On each side of a drone a landing leg hangs under a pair of 3 mm laminate plates, 28.4 mm apart. We need a piece between the plates that joins them into one beam over the leg; 120 a year.

Measure from the leg's pivot, x outboard. Both plates have M3 screws on the centreline at x = −100, −40 and +20 mm. The leg's bracket is held from below by four M3 screws at (−28, ±10.5) and (8, ±10.5), which come 8 mm into this piece. A hard landing pushes up with 130 N at the foot, 97 mm outboard of the pivot. When the booms are folded they fill the gap from 32 mm either side of the centreline.

The landing load bends the plates upward, so I want depth between them. A web 6 mm wide and the full 28.4 mm high runs along the row of plate screws, 126 mm long. Two cross arms, 27 mm long, take the bracket's four screws, so the leg pulls on metal and not on laminate. They end 13.5 mm from the centreline, well clear of the folded booms.

At the middle plate screw the moment is 130 N × 137 mm = 17.8 N m. The threads leave 410 mm³ there, so the stress is 43 MPa even if the plates took nothing. 6061-T6 has ample margin.

It is milled from a block, with the same outline all the way through. Fillets of 5.2 mm where arms and web meet let a stout cutter run round. Threads are 9 mm deep, three from above and seven from below.

CAD program (OpenSCAD, mm):

```openscad
// Wing rib. Joins both plates into one beam over the leg; its origin is above the leg's pivot.

$fn = 96;

PITCH = 0.5;  // M3
BOOM_H = 25;
// the gap between the plates holds a folding boom with a slide pad under and over it, and this play
SLIDE_T = 1.5;
SLIDE_PLAY = 0.4;
GAP = BOOM_H + 2 * SLIDE_T + SLIDE_PLAY;
WING_SCREWS = [60, 120, 180];
POST_THREAD = 9;
RIB_W = 6;
RIB_BLEND = 5.2;
LEG_PIVOT = [160, 377];
FLANGE_SCREWS = [[-28, 10.5], [-28, -10.5], [8, 10.5], [8, -10.5]];
eps = 0.01;

// Cutter for a blind thread below z = 0, with its drilled run-out.
module tapped_hole(d, depth) {
    drilled = depth + 3 * PITCH;
    translate([0, 0, -depth]) cylinder(d = d, h = depth + eps);
    translate([0, 0, -drilled]) cylinder(d = d - PITCH, h = drilled);
}

RIB_SCREWS = [for (x = WING_SCREWS) [x - LEG_PIVOT[0], 0]];

// A slot between two end centres.
module slot(a, b, width) {
    hull()
        for (p = [a, b])
            translate(p) circle(d = width);
}

// A web along the wing's row of screws, with a cross arm for each pair of the leg bracket's.
module rib_outline() {
    offset(r = -RIB_BLEND) offset(delta = RIB_BLEND) {
        slot(RIB_SCREWS[0], RIB_SCREWS[len(RIB_SCREWS) - 1], RIB_W);
        for (i = [0 : 2 : len(FLANGE_SCREWS) - 1])
            slot(FLANGE_SCREWS[i], FLANGE_SCREWS[i + 1], RIB_W);
    }
}

difference() {
    linear_extrude(GAP) rib_outline();
    for (p = RIB_SCREWS)
        translate([p[0], p[1], GAP]) tapped_hole(3, POST_THREAD);
    for (p = concat(RIB_SCREWS, FLANGE_SCREWS))
        translate(p) rotate([180, 0, 0]) tapped_hole(3, POST_THREAD);
}
```
